Four identical wheels per toy car, 120,000 a year. They roll freely and are not driven.

Take the rail's outer face as datum. A plain steel axle, 2 mm thick with chamfered tips, stands 7.5 mm out of it when centred, with its centre 14 mm above the floor. The wheel must turn with the axle. Its hub may touch the rail, and the gap should come to 0.5 to 1 mm a side without measuring. Nothing may reach further out than 15 mm.

A child pushes the wheel on by hand, so the force should stay under about 70 N, yet it must not fall off in play. A leaning child loads one wheel with 52 N. It should look like a car wheel with spokes. If you choose to mould it, our tools open straight in two halves, without slides.

The axle height gives a 28 mm diameter. PP is tough and slightly springy, which suits a press fit, and moulding forms spokes, tread and bore in one shot, which pays for a tool at 120,000 a year.

The blind bore is 6.7 mm deep, so an axle standing 7.5 mm out leaves 0.8 mm to the rail. Most of it is 2.05 mm wide and only guides. The last 2.2 mm is 1.92 mm wide and grips, which holds the push to an estimated 55 N at nominal size. The tightest bore may take nearly 80 N, which needs a test. The hub stands 0.5 mm proud of the tyre, so only its small face rubs.

The wheel is a 9 mm wide shell with walls of about 1.5 mm, open towards the rail. Six windows leave 2.4 mm spokes, each backed by a 1 mm rib.

Grooves running round the tread would lock in a two-half mould. Instead a 2.8 mm running band stands 0.15 mm above the tread beside it, and the mould parts at the band's inner edge. Feeding through the hub cap keeps the gate mark off the tread.

CAD program (CadQuery, mm):

```python
"""Wheel. Axis z, from the tyre's open side to the spoked face."""

import math
import cadquery as cq

DRAFT = 0.5  # lean()'s default, degrees; each call here gives its own
ROOT_R = 0.5  # in the shell's inside corners
WHEEL_BORE = 2.05  # clears the plain axle and guides it
WHEEL_GRIP_D, WHEEL_GRIP_L = 1.92, 2.2  # only the bore's far end grips, so that a wheel goes on by hand
WHEEL_BORE_L, BORE_LEAD = 6.7, 0.3  # the axle bottoms in it, which leaves 1.6 of side play
WHEEL_D, WHEEL_W, WHEEL_WALL = 28, 9, 1.5
CROWN, SHOULDER_R = 0.3, 1.2  # the tread falls off to rounded shoulders
FACE_D, FACE_PROUD = 22, 0.3
FACE_GAP = 0.6  # groove between disc and tyre
SPOKES, SPOKE_W = 6, 2.4
WINDOW_IN, WINDOW_OUT, WINDOW_R = 4.7, 9.3, 0.9
SPOKE_RIB_W, SPOKE_RIB_H = 1, 1
NUT_DIMPLE_D, NUT_DIMPLE_R = 1.2, 3.5
CAP_RING_IN, CAP_RING_OUT = 1.4, 2.1
FACE_RELIEF = 0.4  # depth of ring, dimples and groove
BOSS_D, BOSS_PROUD = 4.8, 0.5  # the hub runs against the rail
SIPES, SIPE_W, TREAD_DEPTH = 54, 0.6, 0.2
BAND_W, BAND_STEP = 2.8, 0.15  # the running band; the tread's ring lines are steps down from it, which draw from the mould
SIPE_START = 2  # from the tread's middle


def lean(height, degrees=DRAFT):
    """How far a drafted face draws back over a height."""
    return height * math.tan(math.radians(degrees))


def wheel_bore():
    """The blind bore for the axle: lead-in, guide and grip."""
    guide, grip, floor = WHEEL_BORE / 2, WHEEL_GRIP_D / 2, WHEEL_BORE_L - BOSS_PROUD
    return (
        cq.Workplane("XZ")
        .polyline([
            (0, -BOSS_PROUD), (guide + BORE_LEAD, -BOSS_PROUD), (guide, BORE_LEAD - BOSS_PROUD), (guide, floor - WHEEL_GRIP_L - BORE_LEAD),
            (grip, floor - WHEEL_GRIP_L), (grip, floor), (0, floor)])
        .close()
        .revolve(360, (0, 0, 0), (0, 1, 0))
    )


def corner(x, y):
    """Selects the section's corner at a point."""
    return cq.selectors.NearestToPointSelector((x, y, 0))


r, side, back, mid = WHEEL_D / 2, WHEEL_W - FACE_PROUD, WHEEL_W - FACE_PROUD - WHEEL_WALL, WHEEL_W / 2
rim, face = r - CROWN - WHEEL_WALL, FACE_D / 2
section = (
    cq.Sketch()
    .polygon([
        (0, -BOSS_PROUD), (BOSS_D / 2 - lean(back + BOSS_PROUD, 1), -BOSS_PROUD), (BOSS_D / 2, back), (rim, back), (rim + lean(back, 1), 0),
        (r - CROWN, 0), (r - BAND_STEP, mid - BAND_W / 2), (r, mid - BAND_W / 2), (r, mid + BAND_W / 2), (r - BAND_STEP, mid + BAND_W / 2),
        (r - CROWN, side), (face + FACE_GAP, side), (face + FACE_GAP - 0.1, side - FACE_RELIEF),
        (face + 0.1, side - FACE_RELIEF), (face, WHEEL_W), (0, WHEEL_W), (0, -BOSS_PROUD)])
    .vertices(corner(r - CROWN, side)).fillet(SHOULDER_R).reset()
    .vertices(corner(r - CROWN, 0)).fillet(SHOULDER_R / 2).reset()
    .vertices(corner(BOSS_D / 2, back) + corner(rim, back)).fillet(ROOT_R).reset()
    .push([((CAP_RING_IN + CAP_RING_OUT) / 2, WHEEL_W)])  # ring round the hub cap
    .rect(CAP_RING_OUT - CAP_RING_IN, 2 * FACE_RELIEF, mode="s")
    .reset()
)
wheel = cq.Workplane("XZ").placeSketch(section).revolve(360, (0, 0, 0), (0, 1, 0))

ribs = (  # a rib behind each spoke
    cq.Workplane("XY", origin=(0, 0, back))
    .polarArray((rim + BOSS_D / 2) / 2, 180 / SPOKES, 360, SPOKES)
    .rect(rim - BOSS_D / 2 + 1, SPOKE_RIB_W)
    .extrude(-SPOKE_RIB_H, taper=3)
)
wheel = wheel.union(ribs)

apex, half = SPOKE_W / 2 / math.sin(math.pi / SPOKES), math.tan(math.pi / SPOKES)
sweep = math.pi / SPOKES - math.asin(SPOKE_W / 2 / WINDOW_OUT)  # from the window's middle to its outer corner
out_x, out_y = WINDOW_OUT * math.cos(sweep), WINDOW_OUT * math.sin(sweep)
window = (
    cq.Workplane("XY", origin=(0, 0, back))
    .moveTo(WINDOW_IN, (apex - WINDOW_IN) * half)
    .lineTo(out_x, -out_y)
    .threePointArc((WINDOW_OUT, 0), (out_x, out_y))
    .lineTo(WINDOW_IN, (WINDOW_IN - apex) * half)
    .close()
    .extrude(WHEEL_W - back)
    .edges("|Z")
    .fillet(WINDOW_R)
)
wheel = wheel.cut(cq.Workplane("XY").polarArray(0, 0, 360, SPOKES).eachpoint(window.val()))

dimples = (  # dimples for wheel nuts
    cq.Workplane("XY", origin=(0, 0, WHEEL_W))
    .polarArray(NUT_DIMPLE_R, 0, 360, SPOKES)
    .circle(NUT_DIMPLE_D / 2)
    .extrude(-FACE_RELIEF)
)
wheel = wheel.cut(dimples)

# one across each shoulder
start, floor = SIPE_START, r - CROWN - TREAD_DEPTH
sipes = (
    cq.Workplane("XZ")
    .polyline([
        (r, mid + start), (r, WHEEL_W), (floor - SHOULDER_R, WHEEL_W), (floor - SHOULDER_R, side - TREAD_DEPTH / 2),
        (floor - SHOULDER_R / 3, side - SHOULDER_R / 2), (floor, mid + start)])
    .close()
    .polyline([(r, mid - start), (floor + 0.1, mid - start), (floor, 0), (r, 0)])
    .close()
    .extrude(SIPE_W, both=True)
)
# they widen outward, for draft
wide, narrow = SIPE_W / 2, SIPE_W / 2 - lean(mid, 2)
sipes = sipes.intersect(
    cq.Workplane("YZ")
    .polyline([(-wide, 0), (wide, 0), (narrow, mid), (wide, WHEEL_W), (-wide, WHEEL_W), (-narrow, mid)])
    .close()
    .extrude(WHEEL_D)
)
wheel = wheel.cut(cq.Workplane("XY").polarArray(0, 0, 360, SIPES).eachpoint(sipes.val()))
wheel = wheel.cut(wheel_bore())

result = wheel
```
